When a miniature circuit breaker interrupts up to 10 kA at 277 V, this conductor takes the arc from the moving contact, leads it to the rear of a stack of steel splitters, and passes its current to the bimetal's foot, from where a bracket carries it to the terminal. The datum is the rear end of the foot's underside, whose last 3 mm are free for a joint and which a set screw tilts during calibration: the open moving contact ends 17.4 mm in front and 5 mm below, the last splitter's rear face is 1.6 mm in front, from 24.5 to 38.5 mm below, and a case wall stands 0.6 mm behind. There is 7.6 mm of room across, the splitters stand 1.04 mm apart, the ambient is -25 to 55 °C, and 200,000 are made a year.

The arc needs one unbroken path from the moving contact to the splitters, so the runner is a single strip, 0.76 x 7.4 mm, bent in a progressive die. DC01 steel stands the short heat of an arc, and gets a copper plating.

Its front leg stands about 2 mm behind the open contact, close enough for the arc to jump across. From there the strip falls to the rear at 37°, then runs straight down past the whole stack, ending 1.5 mm below it. It leaves 1.24 mm to the last splitter, close to the gaps between the splitters, and so adds one more short arc.

The upper end is welded under the bimetal's foot. Current from the arc then goes straight into the bracket and bypasses the bimetal's working length. The strip leaves the foot at 9°, clear of the bimetal, and its long bent shape gives when the foot is tilted. Calibrated far, it exceeds 0.6 of yield, which I accept.

The part in build123d (millimetres):

```python
"""Arc runner, on its side: X to the rear, Y up, Z across from the middle of the room.
The brief's datum, the rear end of the foot's underside, lies at X -2.5, Y 17.5; the middle of the foot's width is at Z -1.1."""

from build123d import *

RUNNER_T = 0.76
STRIP_W = 7.4
BIMETAL_AT = Vector(-2.5, 17.5, -1.1)
FOOT = BIMETAL_AT.X - 3
RUNNER_Y = BIMETAL_AT.Y - RUNNER_T / 2
ARC_RUNNER = [(-2.45, -22.5), (-2.45, -2.7), (-17.5, 8.5), (-17.5, 15.2), (FOOT, RUNNER_Y), (BIMETAL_AT.X, RUNNER_Y)], RUNNER_T, STRIP_W, 1


def prism(sketch, z0, z1, taper=0):
    """A sketch extruded from z0 to z1; with a taper it narrows on the way."""
    solid = Solid.extrude(Pos(Z=z0) * sketch.face(), (0, 0, z1 - z0))
    return solid.draft(solid.faces().filter_by(Plane.XY, reverse=True), Plane((0, 0, z0), z_dir=(0, 0, z1 - z0)), taper) if taper else solid


def slab(sketch, z0, z1, taper=0, mode=Mode.ADD):
    add(prism(sketch, z0, z1, taper), mode=mode)


def strip_edge(points, thickness, radius):
    """A bent strip seen on its edge; radius is that of its middle line."""
    with BuildSketch() as sketch:
        with BuildLine():
            FilletPolyline(*points, radius=radius)
        trace(line_width=thickness)
    return sketch.sketch.clean()


def strip(points, thickness, width, inside):
    with BuildPart() as part:
        slab(strip_edge(points, thickness, inside + thickness / 2), -width / 2, width / 2)
    return part.part


result = strip(*ARC_RUNNER)
```
